This part carries a rover's wheel and encloses its chain drive. Datum: axle line, y up, z inboard from the steering axis.

- Hub: face at z 106, spigot 95.9 across and 6 long, flange 150, six M8 on 124.
- Motor housing, 234 wide, y 347 to 539: face at z 80, four M10 at x ±98, y 362 and 520; two 6 mm dowels at x ±70, y 532.
- Geared motor, shaft at y 442.6: enters from inboard, 97 wide, 48 below the shaft and 57 above. Its plate sits at z 114 on four M8, 128 x 84, and slides 14 up, 2 down. From the plate out to z 2 it is only 84 across.
- 08B chain at z 134.5, 206 across round the axle.
- Tyre: 600 across, inner side at z 81.
- A sealed, removable cover closes the inboard side.
- The hub's and the motor housing's faces, and their screws, go together with sealant.

Loads: 920 N upward at z -11, and 550 N sideways at the ground, 300 below the axle, either way. Mud and rain. Ten a year.

The arm must be stiff sideways, hold the hub square and stay tight. At ten a year a casting pattern doesn't pay, so it is milled from 6061 plate as an open tray. Pockets have 11 mm corners for a 20 mm cutter.

The tray has an 8 mm floor and 8 mm walls. Inside it is 218 wide, which leaves 6 mm beside the chain. Behind the motor plate the floor is 14 mm thick, for the M8 threads. Two pockets 3.5 deep lighten the floor below it.

The worst section is at the top of those pockets: 550 N × 0.615 m + 920 N × 0.126 m = 454 N m, over about 7.3 cm³, is 62 MPa, a quarter of the yield strength.

The outboard face steps back at 45 degrees from z 80 to z 106 below the motor housing, so the tyre has 25 mm beside it. Twenty-three M4 threads round the rim press the cover's seal, most of them in small bosses outside the wall.

The part in build123d (millimetres):

```python
"""Chain arm.

Many of the sizes below, and all of HOLES but its first entry, belong to the rover's other parts.
"""

import math
from collections import namedtuple
from functools import cache
from build123d import *

TRACK, AXLE_Z = 950, 300
LEAD_IN = 0.5
COARSE = {3: 0.5, 4: 0.7, 5: 0.8, 6: 1, 8: 1.25, 10: 1.5}
CLEAR = {3: 3.4, 4: 4.5, 5: 5.5, 6: 6.6, 8: 9, 10: 11}
CORNER = 11  # inside corners that a 20 mm cutter leaves
LEG_HALF, LEG_TOP, LEG_EDGE, LEG_WALL = 117, 539, 6, 8
BOX_END, SEAM, BOX_BOTTOM = -99, 80, 347
BOX_ROOF = 14
BOX_FLOOR = 6
BOX_GUSSET = 34
ARM_OUT, ARM_IN = 106, 145
ARM_FLOOR, BULKHEAD = 114, 100
LIP, LIP_T, LIP_CORNER = 3, 5, 5
BOSS_OUT, BOSS_R, BOSS_L, BOSS_BLEND, BOSS_RAMP = 6, 6, 22, 6.5, 10
BOSS_PITCH, BOSS_X, BOX_BOSS_Y, CORNER_IN = 78.3, 41, (410, 473), 5
PORT_Y, PORT_Z, VENT_Y = 481, 25, 500
TIE_X, TIE_Y, DOWEL_X = 98, (362, 520), 70
WINDOW, WINDOW_SHIFT = (100, 112), 4
ARM_POCKET, ARM_POCKET_AT, ARM_POCKET_DEPTH = (85, 230), (50, 205), 3.5
TOOTH_W = 7.2
MOTOR_Y, CHAIN_Z = 442.6, 134.5
HUB_END = CHAIN_Z + TOOTH_W / 2
SHAFT_END = HUB_END - 0.6
PLATE_T = 6
PLATE_SCREWS = (128, 84)
REDUCER_PCD = 70
REDUCER_SPACER = (84, 10)
WASHER_T = 5
CARRIER_D = 96
CARRIER_FLANGE_T = 12
CARRIER_PCD = 124
RIM_FACE = -56
BOLT_PCD = 114.3
BOLT_ANGLE = 15
HUB_FLANGE_T = 12
FLANGE_EYE, FLANGE_EYE_PCD = 25, 102
HEAD_Z = 878
HEAD_FLAT = 105
HEAD_H = 106
RIB_OUT = 120
RIB_HOLE = 92
RIB_PITCH = 44.5
SIDE_HOLES_Z, END_HOLES_Z = 72, 56.5
BREATHER_Z, FILLER, RIB_SINK = 19, (27, 72), 10
LID_T = 10
LID_PCD = 172
SENSOR_LEAD_R = 76
LID_RECESS = (15, 4.6)
POCKET_Z = 12
RIB_BORE, RIB_BORE_R, RIB_BORE_DEPTH = 25, 114, 86  # the ribs are hollowed from below
STOP_PIN = 10
STOP_GROOVE = (11, 6)
NECK_GAP = 2
LOBE_CIRCLE = 64
NECK_FOOT = AXLE_Z + LEG_TOP - HEAD_Z
SHAFT_FLANGE_T = 14
SHAFT_PCD = 76
GEAR_PCD = 100
DRIVER_Z = 942
DRIVER_SHIFT = 10
BOX_PLATE, BOX_SCREWS_X, BOX_SCREWS_Z = (208, 125, 5), 35, (16, 52)
BOARD_HOLES = (110, 70)
CELL = 40
SLOT = 8.4
FRAME_Z = 950
BEAM_L = 920
RAIL_L = 1000
UNDER_X = 100
FRAME_BOTTOM = FRAME_Z - CELL
RAIL_X = TRACK / 2 - RIB_OUT - CELL / 2
BEAM_Y, CROSS_L = -RIB_OUT - CELL / 2, 2 * RAIL_X - CELL
RAIL_END = RAIL_L - RIB_OUT
CROSS_Y = (420, RAIL_END - CELL / 2)
CLAMP = (54, 150, 10)
STEM_T = 29
STEM_SCREWS = (35, 75)
POST_Y, POST_L, BAR_L = 285, 400, 1000
UPRIGHT = (75, 5)
UPRIGHT_Z = 642
UPRIGHT_SCREWS = 50
CRADLE_Z = 658
CRADLE_HALF = UNDER_X + CELL / 2
PANEL_T = 4
EARTH_POINTS = ((-172, -190), (172, -190))
Unit = namedtuple("Unit", "at size")  # flange-mounted devices: place on the panel; length, width, height
CONTROL_UNITS = {"Computer": Unit((-75, -45), (130, 100, 50)), "Satellite receiver": Unit((85, 45), (80, 60, 28)), "Radio receiver": Unit((95, -70), (50, 32, 16)),
                 "Inertial unit": Unit((90, -20), (40, 36, 22)), "Safety relay": Unit((-70, 45), (100, 23, 105)), "Bus terminals": Unit((-70, 84), (80, 24, 30))}
POWER_UNITS = {"Main fuse": Unit((10, 4), (70, 32, 32)), "Contactor": Unit((-115, -140), (56, 56, 64)), "Converter": Unit((20, -60), (128, 60, 25)),
               "Brake chopper": Unit((142, -125), (70, 50, 30)), "Charge fuse": Unit((140, -55), (40, 20, 22))}
POWER_BOARD_AT = (20, -150)
EAR = 6
TUBE = 60
TAIL_OVER = 30
HITCH_Y, HITCH_PITCH, HITCH_HOLE = 540, 120, 13  # an implement's fork takes the beam between two M12 bolts
TAIL_Y = CROSS_Y[0] - TAIL_OVER
X, Y, Z = Vector(1, 0, 0), Vector(0, 1, 0), Vector(0, 0, 1)
SIDES = (-1, 1)
Bore = namedtuple("Bore", "at way d depth kind pitch through counterbore countersink")


def tapped(points, way, d, depth, through=False, pitch=None, counterbore=None):
    return [Bore(Vector(p), way, d, depth, "tap", pitch or COARSE[d], through, counterbore, None) for p in points]


def drilled(points, way, d, depth, counterbore=None, countersink=None):
    return [Bore(Vector(p), way, d, depth, "drill", None, True, counterbore, countersink) for p in points]


def blind(points, way, d, depth):
    return [Bore(Vector(p), way, d, depth, "drill", None, False, None, None) for p in points]


def reamed(points, way, d, depth):
    return [Bore(Vector(p), way, d, depth, "ream", None, False, None, None) for p in points]


def pilot(bore):
    """Diameter and full-diameter depth of the drill that opens a hole."""
    d = {"tap": round(bore.d - (bore.pitch or 0) + 0.01, 1), "ream": bore.d - 0.2, "drill": bore.d}[bore.kind]
    return d, bore.depth + (0 if bore.through else 3 * bore.pitch if bore.kind == "tap" else 1)


def holes(bores):
    """Cuts the holes of a list from the part that is being built."""
    cutters = []
    for bore in bores:
        r, (core, deep) = bore.d / 2, pilot(bore)
        side = [(r, 0)]
        if bore.counterbore:
            side = [(bore.counterbore[0] / 2, 0), (bore.counterbore[0] / 2, bore.counterbore[1]), (r, bore.counterbore[1])]
        if bore.countersink:
            side = [(bore.countersink / 2, 0), (r, bore.countersink / 2 - r)]
        end = [(0, deep)] if bore.through else [(core / 2, bore.depth), (core / 2, deep), (0, deep + core / 2 * math.tan(math.radians(20)))]
        cutters.append(seat(bore.at, bore.way) * Solid.revolve(section((0, 0), *side, (r, bore.depth), *end), 360, Axis.Z))
    add(cutters, mode=Mode.SUBTRACT)


def circle(r, angles, z=0):
    return [(r * math.cos(math.radians(a)), r * math.sin(math.radians(a)), z) for a in angles]


def grid(w, h, z=0, y=0):
    return [(i * w / 2, y + j * h / 2, z) for i in SIDES for j in SIDES]


def seat(at, way, x=None):
    return Location(Plane(origin=at, x_dir=x, z_dir=way))


def section(*points):
    """Half the section of a round piece, from (radius, z) corners."""
    return Face(Wire.make_polygon([(r, 0, z) for r, z in points]))


def level(z):
    return Plane.XY.offset(z)


DIAGONALS, SIXTHS = range(45, 360, 90), range(0, 360, 60)
TOP_BOSSES = [((s * BOSS_X, LEG_TOP + BOSS_OUT), 90) for s in SIDES]
ARM_BOSSES = [((s * (LEG_HALF + BOSS_OUT), k * BOSS_PITCH), 90 - 90 * s) for s in SIDES for k in range(1, 7)] + TOP_BOSSES
FOOT_BOSSES = [(circle(LEG_HALF + BOSS_OUT, [a])[0][:2], a) for a in range(180, 361, 30)]
BOX_BOSSES = ([((s * (LEG_HALF + BOSS_OUT), y), 90 - 90 * s) for s in SIDES for y in BOX_BOSS_Y] + TOP_BOSSES
              + [((s * BOSS_X, BOX_BOTTOM - BOSS_OUT), 270) for s in SIDES])
TOP_CORNERS = [(s * (LEG_HALF - CORNER_IN), LEG_TOP - CORNER_IN) for s in SIDES]
ARM_SCREWS = [p for p, _ in ARM_BOSSES + FOOT_BOSSES] + TOP_CORNERS
BOX_SCREWS = [p for p, _ in BOX_BOSSES] + TOP_CORNERS + [(s * (LEG_HALF - CORNER_IN), BOX_BOTTOM + CORNER_IN) for s in SIDES]
TIES = [(s * TIE_X, y) for s in SIDES for y in TIE_Y]
SEAM_DOWELS = [(s * DOWEL_X, LEG_TOP - BOX_ROOF / 2, SEAM) for s in SIDES]
NECK_SCREWS = (0, 45, 135, 180, 225, 315)
PORTS = {s: tapped([(s * LEG_HALF, PORT_Y, k * PORT_Z) for k in SIDES], -s * X, 20, LEG_WALL + 1, True, 1.5)
         + tapped([(s * LEG_HALF, VENT_Y, 0)], -s * X, 12, 25, True, 1.5) for s in SIDES}
BREATHER, FILLER_PORTS = (-HEAD_FLAT, 0, BREATHER_Z), [(s * FILLER[0], -HEAD_FLAT, FILLER[1]) for s in SIDES]
RIB_HOLES = [bore._replace(countersink=RIB_SINK) for s in SIDES for k in SIDES for n in (-1, 0, 1) for bore in
             tapped([(s * RIB_OUT, k * RIB_HOLE, SIDE_HOLES_Z + n * RIB_PITCH)], -s * X, 8, 17)
             + tapped([(k * RIB_HOLE, s * RIB_OUT, END_HOLES_Z + n * RIB_PITCH)], -s * Y, 8, 17)]
UNDER_Y = BEAM_Y - CELL / 2
CORES = [k * CELL / 2 for k in SIDES]


def core_threads(*ends):
    """The two cores of a 40 x 80 profile, tapped at the ends given as (z, way)."""
    return [bore for z, way in ends for bore in tapped([(0, c, z) for c in CORES], way, 8, 24, True)]


def ears(unit):
    return [(unit.at[0] + s * (unit.size[0] / 2 + EAR), unit.at[1], PANEL_T) for s in SIDES]


HOLES = {
    "Chain arm": tapped([(*p, ARM_IN) for p in ARM_SCREWS], -Z, 4, 11) + drilled([(*p, ARM_FLOOR) for p in TIES], -Z, CLEAR[10], ARM_FLOOR - SEAM)
    + tapped(grid(*PLATE_SCREWS, ARM_FLOOR, MOTOR_Y), -Z, 8, ARM_FLOOR - BULKHEAD, True)
    + drilled(circle(CARRIER_PCD / 2, SIXTHS, ARM_FLOOR), -Z, CLEAR[8], ARM_FLOOR - ARM_OUT) + reamed(SEAM_DOWELS, Z, 6, 11),
    "Motor box": tapped([(*p, BOX_END) for p in BOX_SCREWS], Z, 4, 11) + tapped([(*p, SEAM) for p in TIES], -Z, 10, 24) + reamed(SEAM_DOWELS, -Z, 6, 10)
    + tapped([(y, LEG_TOP, x) for x, y, _ in circle(LOBE_CIRCLE, NECK_SCREWS)], -Y, 8, BOX_ROOF, True)
    + reamed([(s * LOBE_CIRCLE, LEG_TOP, 0) for s in SIDES], -Y, 8, 9) + PORTS[-1] + PORTS[1],
    "Motor plate": drilled(circle(REDUCER_PCD / 2, DIAGONALS, PLATE_T), -Z, CLEAR[6], PLATE_T, countersink=13.6),
    "Gearbox spacer": drilled(circle(REDUCER_PCD / 2, DIAGONALS, REDUCER_SPACER[1]), -Z, CLEAR[6], REDUCER_SPACER[1]),
    "Hub carrier": tapped(circle(CARRIER_PCD / 2, SIXTHS, ARM_OUT), -Z, 8, CARRIER_FLANGE_T, True),
    "Axle": tapped(circle(BOLT_PCD / 2, range(BOLT_ANGLE, 360, 90), RIM_FACE), Z, 12, HUB_FLANGE_T, True, 1.5) + tapped([(0, 0, SHAFT_END)], -Z, 6, 16)
    + drilled(circle(FLANGE_EYE_PCD / 2, range(BOLT_ANGLE + 45, 360, 90), RIM_FACE), Z, FLANGE_EYE, HUB_FLANGE_T),
    "End washer": drilled([(0, 0, WASHER_T)], -Z, CLEAR[6], WASHER_T, countersink=13.6),
    "Neck": drilled(circle(LOBE_CIRCLE, NECK_SCREWS, -NECK_GAP), -Z, CLEAR[8], -NECK_GAP - NECK_FOOT, counterbore=(14, 9))
    + drilled(circle(SHAFT_PCD / 2, range(30, 360, 60), NECK_FOOT), Z, CLEAR[8], -NECK_GAP - SHAFT_FLANGE_T - NECK_FOOT, counterbore=(14, 10))
    + reamed([(0, LOBE_CIRCLE, -NECK_GAP)], -Z, STOP_PIN, 13.5) + reamed([(0, -LOBE_CIRCLE, NECK_FOOT)], Z, 8, 12),
    "Steering shaft": tapped(circle(SHAFT_PCD / 2, range(30, 360, 60), -NECK_GAP - SHAFT_FLANGE_T), Z, 8, SHAFT_FLANGE_T, True),
    "Steering housing": RIB_HOLES + tapped(circle(LID_PCD / 2, DIAGONALS, HEAD_H - LID_T), -Z, 8, 18) + tapped([(0, LOBE_CIRCLE, 0)], Z, 12, POCKET_Z, True, 1, (13, STOP_GROOVE[1]))
    + blind(circle(RIB_BORE_R, DIAGONALS), Z, RIB_BORE, RIB_BORE_DEPTH) + tapped([BREATHER], X, 12, 11, True, 1.5) + tapped(FILLER_PORTS, Y, 12, 17, True, 1.5),
    "Gearbox lid": drilled(circle(GEAR_PCD / 2, range(0, 360, 90), LID_T), -Z, CLEAR[10], LID_T) + tapped([(0, SENSOR_LEAD_R, LID_T)], -Z, 16, LID_T, True, 1.5)
    + drilled(circle(LID_PCD / 2, DIAGONALS, LID_T), -Z, CLEAR[8], LID_T, counterbore=LID_RECESS),
    "Box plate": tapped([(DRIVER_SHIFT + s * BOX_SCREWS_X, DRIVER_Z - HEAD_Z + z, BOX_PLATE[2]) for s in SIDES for z in BOX_SCREWS_Z], -Z, 5, BOX_PLATE[2], True),
    "Clamp plate": drilled([(0, CLAMP[2] / 2, s * RIB_PITCH) for s in SIDES], -Y, CLEAR[8], CLAMP[2]),
    "Corner clamp": drilled([(x, c, STEM_T) for x in STEM_SCREWS for c in CORES], -Z, CLEAR[8], STEM_T)
    + drilled([(CLAMP[2], s * RIB_PITCH, RIB_OUT - RIB_HOLE) for s in SIDES], -X, CLEAR[8], CLAMP[2]),
    # Profiles run along z from 0; the 7 mm holes let a key reach the core screws.
    "Front beam": drilled([(CELL / 2, c, BEAM_L / 2 + s * RAIL_X) for s in SIDES for c in CORES], -X, 7, CELL),
    "Side rail": core_threads((0, Z)) + drilled([(CELL / 2, c, y + RIB_OUT) for y in CROSS_Y for c in CORES], -X, 7, CELL)
    + drilled([(0, CELL, POST_Y + RIB_OUT + c) for c in CORES], -Y, 7, 2 * CELL),
    "Cross rail": core_threads((0, Z), (CROSS_L, -Z)),
    "Gantry post": core_threads((0, Z), (POST_L, -Z)),
    "Gantry bar": drilled([(CELL / 2, c, BAR_L / 2 + s * RAIL_X) for s in SIDES for c in CORES], -X, 7, CELL),
    "Under rail": drilled([(0, -CELL / 2, y - UNDER_Y) for y in (BEAM_Y, CROSS_Y[0])], Y, SLOT, CELL),
    "Cradle upright": drilled([(s * UPRIGHT_SCREWS / 2, UPRIGHT[1] / 2, CRADLE_Z - UPRIGHT_Z) for s in SIDES], -Y, CLEAR[6], UPRIGHT[1], countersink=13.6)
    + drilled([(s * UPRIGHT_SCREWS / 2, UPRIGHT[1] / 2, FRAME_BOTTOM - CELL / 2 - UPRIGHT_Z) for s in SIDES], -Y, CLEAR[8], UPRIGHT[1]),
    "Cradle bar": [bore for s in SIDES for bore in tapped([(k * UPRIGHT_SCREWS / 2, 0, s * CRADLE_HALF) for k in SIDES], -s * Z, 6, 17)],
    "Tail beam": drilled([(TUBE / 2, 0, HITCH_Y + s * HITCH_PITCH / 2 - TAIL_Y) for s in SIDES], -X, HITCH_HOLE, TUBE),
    "Control panel": tapped([p for unit in CONTROL_UNITS.values() for p in ears(unit)], -Z, 4, PANEL_T, True),
    "Power panel": tapped([p for unit in POWER_UNITS.values() for p in ears(unit)] + [(*p, PANEL_T) for p in EARTH_POINTS], -Z, 4, PANEL_T, True)
    + tapped([(POWER_BOARD_AT[0] + x, POWER_BOARD_AT[1] + y, PANEL_T) for x, y, _ in grid(*BOARD_HOLES)], -Z, 3, PANEL_T, True),
}


def blend_ends(wall, curved):
    """Where a boss's blend leaves the wall, which is straight or the arm's round foot, and where it meets the boss."""
    reach, centre = BOSS_R + BOSS_BLEND, LEG_HALF + BOSS_OUT
    x = ((centre + wall + BOSS_BLEND) ** 2 - reach ** 2 - centre ** 2) / (2 * centre) if curved else wall + BOSS_BLEND
    blend = Vector(x, math.sqrt(reach ** 2 - x ** 2))
    return blend - ((blend + X * centre).normalized() if curved else X) * BOSS_BLEND, blend * (BOSS_R / reach)


def boss(wall, curved=(False, False)):
    """A screw boss facing +x with its blends; its centre is the origin, and the wall lies at x = wall."""
    foot, flank = blend_ends(wall, curved[0])
    heel, other = (Vector(p.X, -p.Y) for p in blend_ends(wall, curved[1]))
    with BuildSketch() as shape:
        with BuildLine():
            RadiusArc(foot, flank, -BOSS_BLEND)
            ThreePointArc(flank, (BOSS_R, 0), other)
            RadiusArc(other, heel, -BOSS_BLEND)
            Polyline(heel, (wall - 4, heel.Y), (wall - 4, foot.Y), foot)
        make_face()
    return shape.sketch


@cache
def arm_outline(grow, corner, bosses=False):
    half, top = LEG_HALF + grow, LEG_TOP + grow
    with BuildSketch() as outline:
        with BuildLine():
            FilletPolyline((-half, 0), (-half, top), (half, top), (half, 0), radius=corner)
            ThreePointArc((half, 0), (0, -half), (-half, 0))
        make_face()
        if bosses:
            for group, curved in ((ARM_BOSSES, (False, False)), (FOOT_BOSSES[:1], (True, False)), (FOOT_BOSSES[1:-1], (True, True)), (FOOT_BOSSES[-1:], (False, True))):
                with Locations(*[Location((*p, 0), (0, 0, a)) for p, a in group]):
                    add(boss(grow - BOSS_OUT, curved))
    return outline.sketch


@cache
def box_room(gussets=True):
    low, high = BOX_BOTTOM + BOX_FLOOR, LEG_TOP - BOX_ROOF
    with BuildSketch() as room:
        with Locations((0, (low + high) / 2)):
            Rectangle(2 * (LEG_HALF - LEG_WALL), high - low)
        if gussets:
            chamfer(room.vertices(), BOX_GUSSET)
        fillet(room.vertices(), CORNER)
    return room.sketch


def motor_window():
    with BuildSketch() as window:
        with Locations((0, MOTOR_Y + WINDOW_SHIFT)):
            RectangleRounded(*WINDOW, CORNER)
    return window.sketch


def arm_pockets():
    with BuildSketch() as pockets:
        with Locations(*[(s * ARM_POCKET_AT[0], ARM_POCKET_AT[1]) for s in SIDES]):
            RectangleRounded(*ARM_POCKET, CORNER)
    return pockets.sketch


def boss_ramps():
    """The arm's bosses run out into its wall at 45 degrees."""
    toe = level(ARM_IN - BOSS_L - BOSS_RAMP - 1)
    with BuildPart() as ramps:
        extrude(toe * arm_outline(BOSS_RAMP, LEG_EDGE + BOSS_RAMP), BOSS_L, dir=Z)
        chamfer(ramps.edges().group_by(Axis.Z)[0], BOSS_RAMP + 1)
        extrude(toe * arm_outline(0, LEG_EDGE, True), BOSS_L, dir=Z, mode=Mode.INTERSECT)
    return ramps.part


step = ARM_OUT - SEAM
with BuildPart() as arm:
    extrude(level(SEAM) * arm_outline(0, LEG_EDGE), ARM_IN - SEAM, dir=Z)
    extrude(level(ARM_IN - BOSS_L) * arm_outline(0, LEG_EDGE, True), BOSS_L, dir=Z)
    add(boss_ramps())
    extrude(level(ARM_IN - LIP_T) * arm_outline(LIP, LIP_CORNER, True), LIP_T, dir=Z)
    with BuildSketch(Plane.YZ):  # room for the tyre, under a 45 degree gusset
        Polygon((BOX_BOTTOM, SEAM), (BOX_BOTTOM - step, ARM_OUT), (-2 * LEG_HALF, ARM_OUT), (-2 * LEG_HALF, SEAM), align=None)
    extrude(amount=2 * LEG_HALF, both=True, mode=Mode.SUBTRACT)
    extrude(level(ARM_FLOOR) * arm_outline(-LEG_WALL, CORNER), ARM_IN, dir=Z, mode=Mode.SUBTRACT)
    extrude(level(SEAM) * box_room(), BULKHEAD - SEAM, dir=Z, mode=Mode.SUBTRACT)
    extrude(level(BULKHEAD) * motor_window(), ARM_FLOOR - BULKHEAD, dir=Z, mode=Mode.SUBTRACT)
    extrude(level(ARM_FLOOR) * arm_pockets(), ARM_POCKET_DEPTH, dir=-Z, mode=Mode.SUBTRACT)
    r = CARRIER_D / 2
    revolve(section((0, ARM_OUT), (r + LEAD_IN, ARM_OUT), (r, ARM_OUT + LEAD_IN), (r, ARM_FLOOR), (0, ARM_FLOOR)), Axis.Z, mode=Mode.SUBTRACT)
    holes(HOLES["Chain arm"])

result = arm.part
```
